Below a robot's neck bearing, this part passes a servo's turning to the neck tube, keeps the tube from lifting, and stops the head 34 degrees each way; 60 are needed a year, for indoor use. Measured down from the bearing, whose inner ring is 25 x 28.8 mm, a fixed 9 mm shelf comes first, with a 33 mm hole widened behind to 24 mm radius over 49 degrees each side; the 25 mm tube, bored 16, ends at 23 and has an M4 thread in its front at 17; and the servo's horn, 7 mm wide and 3 thick with a 10 mm hub, points left with its underside at 45.9. Leads with a 12 x 5 mm plug leave the tube rearward above the horn, the servo stalls at 0.85 N m, and a hand on the face may add 5 N m at the stops.

One printed piece replaces a stack of small ones. In PETG, horn end down, it needs no support: the horn's slot has a gabled roof, and the stop lug a 45 degree underside.

The tube sits in a 25.2 mm socket with 0.5 mm left under its foot, so that the 28.6 mm nose above meets the bearing's inner ring first. An M4 screw through a flat at the front then ties tube and coupling together, and the tube can't lift.

The slot is 7.3 mm wide for the 7 mm horn. Above it, a window 14 mm wide and 18.5 high lets the plug out at the back.

The lug spans 30 degrees, so in a gap of 49 degrees each side it stops at 49 - 15 = 34. It reaches a radius of 23 mm and bears on the shelf over 6.5 x 8 mm. The hand's 5 N m and the servo's 0.85 give 5.85 / 0.0198 = 295 N there, or 5.7 MPa; the stop takes the hand's share, not the servo's gears.

The part in build123d (millimetres):

```python
"""Neck coupling. Its slot takes the servo's horn, its nose holds the neck down, its lug meets the stops, and the leads leave by its window.
z = 0 is its underside, 46 below the bearing, and z runs up; the front is -y, and left is +x."""

from build123d import *

PLY9 = 9
PLAY = 0.2  # of the tube in its socket
M4_HOLE = 4.5
WASHER_T = {"M3": 0.5, "M4": 0.8, "M5": 1}
NECK_BORE = 16
JOURNAL_D = 25
STOP_R = 23
STOP_ANGLE = 30
NECK_SHELF_Z = 341
HOUSING_Z = NECK_SHELF_Z + PLY9
NECK_FOOT_Z = 327
NECK_SCREWS_Z = (333, 548)
NECK_SERVO_DROP = 50
NECK_SERVO_Z = NECK_SHELF_Z - WASHER_T["M3"] - NECK_SERVO_DROP
COUPLING_D, COUPLING_NOSE, COUPLING_WINDOW = 37, 28.6, (14, 311)
HORN_W = 7
HORN_HUB = 10
HORN_Z = 13.6
HORN_T = 3
UP = (Align.CENTER, Align.CENTER, Align.MIN)
FOOT = (Align.CENTER, Align.MIN)
Y = Vector(0, 1, 0)
Z = Vector(0, 0, 1)


def at(origin, axis=Z, across=None):
    """A place whose z points along axis, and whose x points across."""
    return Plane(origin=origin, x_dir=across, z_dir=axis).location


COUPLING_Z = round(NECK_SERVO_Z + HORN_Z)

top, foot = HOUSING_Z - COUPLING_Z, NECK_FOOT_Z - COUPLING_Z - 0.5
sill = COUPLING_WINDOW[1] - COUPLING_Z
with BuildPart() as coupling:
    with BuildSketch():
        Circle(COUPLING_D / 2)
        with Locations((0, -COUPLING_D / 2)):
            Rectangle(COUPLING_D, 1, mode=Mode.SUBTRACT)  # the screw's seat
    extrude(amount=top - PLY9 - 1)
    Cylinder(COUPLING_NOSE / 2, top, align=UP)
    with BuildSketch(Plane.YZ.rotated((0, 0, -STOP_ANGLE / 2))):
        root, knee = JOURNAL_D / 2, top - PLY9
        Polygon((root, knee - STOP_R + root), (STOP_R, knee), (STOP_R, top - 1), (root, top - 1), align=None)
    revolve(axis=Axis.Z, revolution_arc=STOP_ANGLE)
    with BuildSketch(Plane.YZ):  # the horn's slot, gabled so that it prints
        half, high = (HORN_W + 0.3) / 2, HORN_T + 0.5
        Polygon((-half, 0), (half, 0), (half, high), (0, high + half), (-half, high), align=None)
    extrude(amount=COUPLING_D, mode=Mode.SUBTRACT)
    Hole((HORN_HUB + 0.4) / 2)
    with Locations((0, 0, top)):
        CounterSinkHole((JOURNAL_D + PLAY) / 2, JOURNAL_D / 2 + 0.5, top - foot, counter_sink_angle=90)
        Hole(NECK_BORE / 2 + 1, top - sill)
    with BuildSketch(Plane.XZ):
        with Locations((0, sill)):
            RectangleRounded(COUPLING_WINDOW[0], foot - sill + 3, 4, align=FOOT)
    extrude(amount=-COUPLING_D, mode=Mode.SUBTRACT)
    with Locations(at((0, -COUPLING_D / 2, NECK_SCREWS_Z[0] - COUPLING_Z), -Y)):
        Hole(M4_HOLE / 2, COUPLING_D / 2)

result = coupling.part
```
